- 200 a year, one in each survey drone, inside a vented shell that some rain can enter with the cooling air.
- It is the rear cross wall of the centre section and carries the hard points for parachute and catapult.
- Datum: x from the centreline, z up from the chord plane.
- Each hard point is a metal bracket on the rear face at x = ±155, held by four M4 bolts at (-14, -5), (-6, 4.5), (6, 4.5) and (14, -5) from (±155, 0). Its lower edge is at z = -22.
- Loads on each bracket: 1,200 N toward the belly at x = ±142, 18 mm behind the wall, or 1,200 N forward at x = ±155, z = -29.
- Longerons 6 mm thick arrive at x = ±124 to ±130, with tabs at z = -8 to 8 and 21 to 31.
- Side ribs at x = ±316 to ±320 have slots from z = -8 to 8.
- Inner skin faces: z = -23 below; above, about 39 at the centre and 30 at the ends.
- Antenna and servo leads pass at x = ±231, z = -3.

Parachute opening decides this wall. I laser-cut it from 6 mm birch plywood with weatherproof glue, and varnish it wherever nothing is glued on, because damp weakens it. Four bolts share 1,200 N, 300 N each. The pull sits 13 mm inboard of the bracket's middle, so it also turns the bracket on the wall with 1,200 N × 13 mm = 15.6 N·m. That brings the lower inboard bolt to about 707 N, and it presses on its hole with 707 / (4 × 6) = 29.5 MPa. Birch plywood bears about 60 MPa under so thin a bolt, so the holes stand it twice over.

The load also tips the bracket about its lower edge: 1,200 N × 18 mm = 21.6 N·m. That pulls each upper bolt with about 290 N, so the bolts go right through the wall and the nuts can sit on washers at the front. The forward push tips it less: 1,200 N × 7 mm = 8.4 N·m.

Each longeron gets two openings, one for each tab, which stops it from twisting in the wall. They have 0.2 mm play on every side for glue. End tabs enter the side ribs. The bolt holes are 4.5 mm, and a 16 mm hole on each side passes the leads. The top edge follows the back skin, so the wall bonds to it along its full width.

CAD program (CadQuery, mm):

```python
"""Rear bulkhead, drawn flat: y is the brief's z, and z runs forward from the rear face."""

import math
import cadquery as cq

SEAM = 320
KINK = 1415
NOSE_Y, SWEEP, NOSE_BLEND = 23, 22.4, 420
WING_ROWS = [  # x, trailing edge, height, depth, length of the lower nose, end of the flat belly
    (0, 670, 60, 24, 62, 420), (160, 654, 58, 24, 56, 420), (320, 602, 52, 24, 46, 416),
    (450, 546, 43, 22, 56, 340), (600, 495, 30, 17, 72, 290), (700, 483, 24, 14.5, 74, 295),
    (800, 492, 20, 13, 72, 317), (900, 514, 18, 12, 70, 345), (1050, 554, 15.5, 11, 66, 390),
    (KINK, 652, 11, 9.5, 56, 515)]
UPPER_SHAPE = (2.6, 1.0, -3.6, 1.0)  # reflexed upper side, a polynomial in the chord fraction
SKIN = 1.0
BOND = 0.1
LINING = SKIN + BOND
BELLY = -WING_ROWS[0][3]
FLOOR = BELLY + LINING
WEB, HEAVY_WEB, SLOT_PLAY = 4, 6, 0.2
INNER_X, LONGERON_X = SEAM - WEB, 124
REAR_Y = 406
AFT_FACE = REAR_Y + HEAVY_WEB
TAB_Z = (-8, 8)
HIGH_TAB_Z = (21, 31)
ANTENNA_AT = (231, 484)
ANCHOR_X = 155
ANCHOR_BOLTS = [(-14, -5), (-6, 4.5), (6, 4.5), (14, -5)]


def steps(first, last, count):
    return [first + (last - first) * k / count for k in range(count + 1)]


def fair_curve(rows, column):
    """A cubic spline along the span through one column of the rows, level at its first row."""
    xs, vs = [r[0] for r in rows], [r[column] for r in rows]
    rates = [(b - a) / (q - p) for a, b, p, q in zip(vs, vs[1:], xs, xs[1:])]
    slopes = [0, *rates]
    for _ in range(30):
        for i in range(1, len(rates)):
            a, b = xs[i] - xs[i - 1], xs[i + 1] - xs[i]
            slopes[i] = (3 * (b * rates[i - 1] + a * rates[i]) - b * slopes[i - 1] - a * slopes[i + 1]) / (2 * (a + b))

    def value(x):
        x = max(abs(x), xs[0])
        k = min(sum(row_x <= x for row_x in xs), len(rates)) - 1
        h = xs[k + 1] - xs[k]
        t = (x - xs[k]) / h
        return (1 - t) ** 2 * ((1 + 2 * t) * vs[k] + t * h * slopes[k]) + t * t * ((3 - 2 * t) * vs[k + 1] + (t - 1) * h * slopes[k + 1])

    return value


trailing, crown = (fair_curve(WING_ROWS, column) for column in (1, 2))


def leading(x):
    return NOSE_Y + math.tan(math.radians(SWEEP)) * (math.hypot(x, NOSE_BLEND) - NOSE_BLEND)


def aerofoil(x, t, inset=0):
    """y and z of the upper side at the chord fraction t squared, inset below the surface."""
    if inset:
        y, z = aerofoil(x, t)
        (y0, z0), (y1, z1) = aerofoil(x, 0.999 * t), aerofoil(x, min(1.001 * t, 1))
        rate = inset / math.hypot(y1 - y0, z1 - z0)
        return y + rate * (z1 - z0), z - rate * (y1 - y0)
    u = t * t
    y = leading(x) + u * (trailing(x) - leading(x))
    return y, crown(x) * t * (1 - u) * sum(c * u ** k for k, c in enumerate(UPPER_SHAPE)) + SKIN * u


def height(x, y, inset=0):
    low, high = 0, 1
    for _ in range(20):
        t = (low + high) / 2
        found, z = aerofoil(x, t, inset)
        low, high = (t, high) if found < y else (low, t)
    return z


def both_sides(*spots):
    return [(side * x, y) for side in (1, -1) for x, y in spots]


ANCHOR_SPOTS = [(side * ANCHOR_X + x, z) for side in (1, -1) for x, z in ANCHOR_BOLTS]


def web_edge(places):
    """Points of the upright web's top edge that keep both of its faces under the skin."""
    return [(x, min(height(x, y, LINING) for y in (REAR_Y, AFT_FACE))) for x in places]


top = web_edge(steps(-INNER_X, INNER_X, 16))

wall = (
    cq.Workplane("XY")
    .moveTo(-INNER_X, FLOOR)
    .lineTo(*top[0])
    .spline(top[1:], parameters=list(range(len(top))), includeCurrent=True)
    .lineTo(INNER_X, FLOOR)
    .close()
    .extrude(HEAVY_WEB)
)
tabs = cq.Workplane("XY").rect(2 * SEAM, TAB_Z[1] - TAB_Z[0]).extrude(HEAVY_WEB)
wall = wall.union(tabs)

for low, high in (TAB_Z, HIGH_TAB_Z):
    wall = (
        wall.pushPoints(both_sides((LONGERON_X + HEAVY_WEB / 2, (low + high) / 2)))
        .rect(HEAVY_WEB + 2 * SLOT_PLAY, high - low + 2 * SLOT_PLAY)
        .cutBlind(HEAVY_WEB)
    )

wall = wall.pushPoints(ANCHOR_SPOTS).circle(4.5 / 2).cutBlind(HEAVY_WEB)
wall = wall.pushPoints(both_sides((ANTENNA_AT[0], -3))).circle(16 / 2).cutBlind(HEAVY_WEB)  # antenna and release leads

result = wall
```
